The outer face of a mower's drive wheel needs a cover that keeps grass out of the wheel and looks tidy. It turns with the wheel and gets scraped by kerbs and shrubs. Yearly need 100,000, two per mower.

Datum: centre of the outer face of the wheel's web, outward positive. The rim's edge is 12.2 mm out and 160.6 mm across; a soft tyre starts there. The hub is 15 mm across and 1.5 mm high, and its screw head reaches 4.7 mm out. The web has three holes for 2.9 mm screws on a radius of 17 mm.

A separate round cap hides the screws. Its body is 50.7 mm across and 10 mm high, with a snap bead 51.9 mm across, 2 mm above its foot. Nothing may stand more than 20 mm out. The owner must be able to take the cover off to reach the wheel's screw.

This is a visible part in sun and mud, so it is moulded in ASA, coloured through so that scrapes show less. A domed skin, 2 mm thick and 158.4 mm across, ends 0.3 mm above the rim's edge and inside the tyre.

The load path is short: a central well reaches down to the web, and three screws clamp its 2.5 mm floor there. A 15.3 mm hole centres the cover on the hub and leaves room for the wheel's screw.

The well is 51 mm across and takes the cap. Near its floor a groove 0.5 mm deep holds the cap's bead. The groove is an undercut. A free ring would stretch by only 0.5 / 25.5 = 2% to let the tool past, but this groove's lip stands 2.6 mm above the floor, which holds the wall in. Stripping would bend the wall sharply there and damage the lip, so the well is moulded on a collapsing core.

A wide scoop across the face sets the cap's seat 4 to 5 mm below the surrounding surface, where a kerb does not catch it.

The owner must get the cap out to reach the cover's screws, but the gap round it is less than 0.4 mm, and no screwdriver fits in. So the well's mouth has two notches toward one end of the scoop, each 8 mm wide, 1.2 mm into the wall and 2.5 mm deep. A notch leaves 1.5 mm for the blade and ends 1.2 mm below the underside of the cap's top, which is 1.8 mm thick and stands on four tabs, each 6 mm wide.

A tab behind a notch would block the blade, and the tabs can't be seen from outside. The notches are therefore 45° apart, half the pitch of the tabs. However the cap is put in, the middle of one notch lies at least 22.5°, or nearly 10 mm, from the middle of the nearest tab, and half a notch and half a tab take up only 4 + 3 = 7 mm. At least 0.9 mm of the well's wall is left behind each notch. The notches open outward, so they need no slide in the mould.

The part in build123d (millimetres):

```python
"""Wheel cover. z points outward; the outer face of the wheel's web, the brief's datum, lies at z = 6.5 (WEB_Z)."""

import math
from build123d import *

WALL = 2.5  # mouldings
FINE_DRAFT = 0.6  # ribs, bosses and bores
FAR = 500  # reach of cutting bodies
SMALL_CLEAR_D = 3.3
WEB_Z = 6.5
HUB_D = 15
CAP_D, CAP_SEAT, CAP_BEAD, CAP_BEAD_H = 51, 18.5, 0.45, 2
CAP_NOTCH, CAP_NOTCH_AT = (26.8, 4, 16), (-22.5, 22.5)  # distance of the outer face from the axis, half width, z of the floor; half the pitch of the cap's four tabs apart
DISH = [(79.2, 19), (79.1, 21), (76.5, 21.3), (76, 20.8), (75.2, 21.4), (50, 23), (0, 23.4)]  # wheel cover: r, z
DISH_WALL, DISH_SCOOP, DISH_BOW, DISH_BANK = 2, (57, 23, 7), 130, 8  # the scoop's half length, half height at its ends, corner
DISH_SCREWS = (3, 17)


def slope(degrees):
    return math.tan(math.radians(degrees))


def polar(r, degrees):
    return r * math.cos(math.radians(degrees)), r * math.sin(math.radians(degrees))


def outline(corners, z=0, inset=0):
    """A smooth closed wire round corners (x, y, radius[, radius of the bowed side that follows]), anticlockwise."""
    points, count, arcs = [Vector(c[0], c[1], z) for c in corners], len(corners), []
    right = lambda v: Vector(v.Y, -v.X).normalized()
    for i, p in enumerate(points):
        a, b = right(p - points[i - 1]), right(points[(i + 1) % count] - p)
        turn, mitre = math.copysign(1, a.cross(b).Z), (a + b) / (1 + a.dot(b))
        r = turn * max(corners[i][2] - turn * inset, 0.4)
        arcs.append((p - mitre * (inset + r), r))
    sides = []
    for i, (c0, r0) in enumerate(arcs):
        (c1, r1), out = arcs[(i + 1) % count], right(points[(i + 1) % count] - points[i])
        if bow := (*corners[i], 0)[3]:
            bow, span = bow - inset, (c1 - c0).length
            along = ((bow - r0) ** 2 - (bow - r1) ** 2 + span**2) / (2 * span)
            centre = c0 + (c1 - c0) * (along / span) - right(c1 - c0) * math.sqrt((bow - r0) ** 2 - along**2)
            n0, n1 = (c0 - centre).normalized(), (c1 - centre).normalized()
            sides.append((n0, n1, Edge.make_three_point_arc(c0 + n0 * r0, centre + (n0 + n1).normalized() * bow, c1 + n1 * r1)))
        else:
            sides.append((out, out, Edge.make_line(c0 + out * r0, c1 + out * r1)))
    edges = []
    for i, (c, r) in enumerate(arcs):
        a, b = sides[i - 1][1], sides[i][0]
        edges += [Edge.make_three_point_arc(c + a * r, c + (a + b).normalized() * r, c + b * r), sides[i][2]]
    return Wire(edges)


def lofted(rows):
    """A solid with a crease at each row (corners, z, inset)."""
    return Solid.make_loft([outline(*row) for row in rows], ruled=True)


def post(at, d, z0, z1, draft=FINE_DRAFT):
    """A round boss or hole, d across at z0, narrowing by the draft toward z1."""
    base = Plane((at[0], at[1], z0), x_dir=(1, 0, 0), z_dir=(0, 0, z1 - z0))
    if not draft:
        return Solid.make_cylinder(d / 2, abs(z1 - z0), base)
    return Solid.make_cone(d / 2, d / 2 - abs(z1 - z0) * slope(draft), abs(z1 - z0), base)


def slab(z0, z1):
    return Solid.make_box(2 * FAR, 2 * FAR, z1 - z0, Plane((-FAR, -FAR, z0)))


def turned(profile):
    """A profile (r, z) revolved about z."""
    return Solid.revolve(Face(Wire.make_polygon([(r, 0, z) for r, z in profile])), 360, Axis.Z)


def ring_of(r, count, start=0, at=(0, 0)):
    return [(at[0] + x, at[1] + y) for x, y in (polar(r, start + 360 * k / count) for k in range(count))]


def dish_form(inset=0):
    (r, z), (a, b, corner) = DISH[0], DISH_SCOOP
    face = [(r - 2, z - 1), (r - 2.1, z + 0.01), *((r, z - inset) for r, z in DISH[-2:])] if inset else DISH
    plan = [(a, -b, corner, 600), (a, b, corner, DISH_BOW), (-a, b, corner, 600), (-a, -b, corner, DISH_BOW)]
    hollow = lofted([(plan, CAP_SEAT - inset, DISH_BANK - 0.3 * inset), (plan, DISH[-1][1] + 0.5 - inset, -1 - 0.3 * inset)])
    return turned([(0, 10 - inset), (face[0][0] - 8, 10 - inset), *face]) - hollow


def cap_well(d, floor, top):
    """The well of a snap-in cap, with the groove for its bead."""
    r, groove, bead = d / 2, d / 2 + CAP_BEAD + 0.05, floor + CAP_BEAD_H
    return turned([(0, floor), (groove, floor), (groove, bead), (r, bead + 0.6), (r + 0.2, top), (0, top)])


with BuildPart() as cover:
    add(dish_form())
    add(turned([(0, 0), (90, 0), (90, DISH[0][1]), (62, DISH[0][1]), (62, 9), (0, 9)]), mode=Mode.SUBTRACT)
    add(dish_form(DISH_WALL), mode=Mode.SUBTRACT)
    add(post((0, 0), CAP_D + 5, DISH[-1][1], WEB_Z) - (slab(CAP_SEAT - 1, FAR) - dish_form(1)))
    add(cap_well(CAP_D, WEB_Z + WALL, 24), mode=Mode.SUBTRACT)
    # notches let a screwdriver under the cap's top; one is always clear of the cap's tabs
    out, half, foot = CAP_NOTCH
    notch = [(out, -half, 0.5), (out, half, 0.5), (20, half, 0.5), (20, -half, 0.5)]
    add([Rot(0, 0, a) * lofted([(notch, foot, 0), (notch, 24, (foot - 24) * slope(FINE_DRAFT))]) for a in CAP_NOTCH_AT], mode=Mode.SUBTRACT)
    add([post((0, 0), HUB_D + 0.3, 0, 12, 0), *(post(at, SMALL_CLEAR_D, 0, 12, 0) for at in ring_of(DISH_SCREWS[1], DISH_SCREWS[0], 15))], mode=Mode.SUBTRACT)

result = cover.part
```
